This is the floor of a small bench heater; it carries the hot stack, power inlet and switch. Origin on the bench, x right, y rearward, z up, in mm.

- Closes a shell that is 105.5 wide inside at z = 4, from a bowed front (R220.5) at y = -72.5 to y = 75.5. Its front corners are cut off from (±52.7, -53) to (±44, -68).
- Meets four shell bosses for 2.9 × 9.5 tapping screws: (±35.5, -61) at z = 21 and (±40.5, 70) at z = 49.
- Carries four post feet, 7.7 across, at (±32, 22) and (±32, 55), z = 10. Each may bring 40 N, and takes the same screw from below.
- Holds a jack (M12, 11 across flats) at x = 16 and a snap-in rocker (19.2 × 13, panel 0.8 to 2.5) at x = -10, both at z = 17, behind a shell opening 56 wide.
- Admits cooling air; a pin must reach a button at (0, 30).
- Takes four stick-on feet, 12 across, and cable ties.
- 3,000 a year.

So many seats and holes in one piece call for injection moulding, and PC-ABS is tough enough for a floor that stays clear of the hot metal. The floor is 2.5 mm thick and lies 0.5 mm inside the shell.

The rear screw towers are 46 mm tall. Solid, they would sink and cool slowly, so all towers are hollow, with 1.3 mm walls round a 6 mm bore. The screw goes up inside, bears on a 2.5 mm end wall and bites 7 mm into the shell's boss. The post seats are built the same way. Their sockets flare from 8 to 9 mm, so that four feet find them at once.

The rear wall is 2 mm thick, within the rocker's range. Three gussets stiffen it against the plug, and a slide forms its openings. The floor's 27 air slots run along the mould's pull; the middle one spans y = 18 to 34 and lets the reset pin in. Small bridges take the cable ties.

The part in CadQuery (millimetres):

```python
"""Base."""

import math
import cadquery as cq

WALL, DRAFT, LEAST_DRAFT = 2.5, 1, 0.6
FRONT_Y = -75
REAR_Y = 78
BOW_R = 223
BODY_W = 110.5
BAY_Y = 38.5
VENT_W = 2.5
VENT_L = 16
VENT_PITCH = 6
VENTS = 9
M3_CLEAR = 3.4
JACK_NECK = 12  # major diameter of the neck's thread
JACK_FLATS = 11  # across the neck's two flats
JACK_PANEL = 2  # panel thickness as drawn
POWER_CUT_L = 19.2  # cut-out length
POWER_CUT_W = 13  # cut-out width
POST_X = 32
POST_Y = 16.5
POST_D = 8
POSTS = [(sx * POST_X, sy * POST_Y) for sx in (-1, 1) for sy in (-1, 1)]
BASE_Z, BASE_PLAY, BASE_CORNER, RIB, LIP_H, LIP_INSET = 3, 0.5, (10.5, 21), 1.5, 3, 1.1
FLOOR_Z = BASE_Z + WALL
SEAT_Z, SEAT_D, SOCKET_H = 10, 11, 1.5
TOWERS = [(s * x, y, z) for x, y, z in ((35.5, -61, 21), (40.5, 70, 49)) for s in (-1, 1)]
TOWER_D = 8.6
TOWER_BORE = 6
SEATS = [(x, BAY_Y + y, SEAT_Z) for x, y in POSTS]
HOLLOWS = [(*at, TOWER_D) for at in TOWERS] + [(*at, SEAT_D) for at in SEATS]
FEET = [(s * x, y) for x, y in ((43, -47), (44, 50)) for s in (-1, 1)]
FOOT_D, FOOT_H = 12, 3.5
BACK_Y, BACK_W, BACK_H, BACK_T, GUSSET, GUSSETS_X = 74.5, 62, 24, JACK_PANEL, 8, (-28, 3.5, 28)
JACK_X, ROCKER_X, INLET_H = 16, -10, 11.5
DAM_Y, FLOOR_VENT_Y = 6, (-44, 26, 48)
BRIDGES, BRIDGE_W, BRIDGE_L, BRIDGE_GAP = [(23, 14), (6, -8), (-20, -4)], 3, 5, 2


def tan(degrees):
    return math.tan(math.radians(degrees))


BACK = cq.Plane(origin=(0, BACK_Y, FLOOR_Z), xDir=(1, 0, 0), normal=(0, 1, -tan(LEAST_DRAFT)))  # its y points down


def boss(d, length, x, y):
    """A drafted boss that stands on the base's underside."""
    return cq.Solid.makeCone(d / 2 + length * tan(LEAST_DRAFT), d / 2, length, cq.Vector(x, y, BASE_Z))


def base_plate():
    half = BODY_W / 2 - WALL - BASE_PLAY
    rear = REAR_Y - WALL - BASE_PLAY
    x, y = BASE_CORNER
    front = FRONT_Y + WALL + BASE_PLAY + 2
    right = [(half, rear), (half, front + y), (half - x, front), (half - x, FRONT_Y)]
    left = [(-px, py) for px, py in reversed(right)]
    bow = (
        cq.Workplane("XY", origin=(0, FRONT_Y + BOW_R, BASE_Z))
        .circle(BOW_R - WALL - BASE_PLAY - 0.1)
        .extrude(WALL)
    )
    return (
        cq.Workplane("XY", origin=(0, 0, BASE_Z))
        .polyline(right + left)
        .close()
        .extrude(WALL)
        .intersect(bow)
        .edges("|Z")
        .fillet(5)
    )


plate = base_plate()


def inset_block(inset):
    """The plate's outline, inset, as a block of the lip's height on the floor."""
    return plate.faces(">Z").wires().toPending().offset2D(-inset).extrude(LIP_H, combine=False)


# lip, and the dam between heater and board
lip = inset_block(LIP_INSET).cut(inset_block(LIP_INSET + RIB))
dam = (
    cq.Workplane("XY", origin=(0, DAM_Y, FLOOR_Z))
    .rect(BODY_W - 2 * (WALL + BASE_PLAY + LIP_INSET) - RIB, RIB)
    .extrude(LIP_H)
)
base = plate.union(lip).union(dam)

# wall for jack and rocker
back_top = BACK_W / 2 - (BACK_H + 1) * tan(DRAFT)
neck_r = JACK_NECK / 2 + 0.1
flat = JACK_FLATS / 2 + 0.1
flat_h = math.sqrt(neck_r**2 - flat**2)
back = (
    cq.Workplane(BACK)
    .polyline([(-BACK_W / 2, 1), (BACK_W / 2, 1), (back_top, -BACK_H), (-back_top, -BACK_H)])
    .close()
    # standard cut-out for a 21 x 15 rocker in a wall of 2
    .moveTo(ROCKER_X, -INLET_H)
    .rect(POWER_CUT_L + 0.2, POWER_CUT_W + 0.0)
    # M12 neck with two flats
    .moveTo(JACK_X - flat, -INLET_H - flat_h)
    .threePointArc((JACK_X, -INLET_H - neck_r), (JACK_X + flat, -INLET_H - flat_h))
    .lineTo(JACK_X + flat, -INLET_H + flat_h)
    .threePointArc((JACK_X, -INLET_H + neck_r), (JACK_X - flat, -INLET_H + flat_h))
    .close()
    .extrude(-BACK_T)
)
gussets = (
    cq.Workplane("XY", origin=(0, 0, FLOOR_Z))
    .pushPoints([(x, BACK_Y - 1 - GUSSET / 2) for x in GUSSETS_X])
    .rect(RIB + 0.3, GUSSET)
    .extrude(BACK_H - 8, taper=LEAST_DRAFT)
)
base = base.union(back).union(gussets)

for x, y, z, d in HOLLOWS:  # screw towers and post seats
    deep = z - BASE_Z - WALL
    screw = cq.Workplane("XY", origin=(x, y, z)).circle(M3_CLEAR / 2).extrude(-WALL)
    bore = cq.Solid.makeCone(
        TOWER_BORE / 2 + deep * tan(LEAST_DRAFT), TOWER_BORE / 2, deep, cq.Vector(x, y, BASE_Z)
    )
    base = base.union(boss(d, z - BASE_Z, x, y)).cut(screw).cut(bore)

for seat in SEATS:  # sockets for the posts' feet
    recess = cq.Solid.makeCone(POST_D / 2, POST_D / 2 + 0.5, SOCKET_H, cq.Vector(*seat))
    socket = cq.Workplane("XY", origin=seat).circle(SEAT_D / 2).extrude(SOCKET_H).cut(recess)
    base = base.union(socket)

# bridges for cable ties
bridges = (
    cq.Workplane("XY", origin=(0, 0, FLOOR_Z))
    .pushPoints(BRIDGES)
    .box(BRIDGE_W, BRIDGE_L + 2 * RIB, BRIDGE_GAP + 1, centered=(True, True, False))
)
gaps = (
    cq.Workplane("XY", origin=(0, 0, BASE_Z))
    .pushPoints(BRIDGES)
    .box(BRIDGE_W + 2, BRIDGE_L, WALL + BRIDGE_GAP - 0.2, centered=(True, True, False))
)
base = base.union(bridges).cut(gaps)

for y in FLOOR_VENT_Y:
    vents = (
        cq.Workplane("XY", origin=(0, y, BASE_Z))
        .rarray(VENT_PITCH, 1, VENTS, 1)
        .slot2D(VENT_L, VENT_W, 90)
        .extrude(WALL)
    )
    base = base.cut(vents)

feet = cq.Workplane("XY", origin=(0, 0, FOOT_H)).pushPoints(FEET).circle(FOOT_D / 2 + 0.2).extrude(-FOOT_H)
result = base.cut(feet)
```
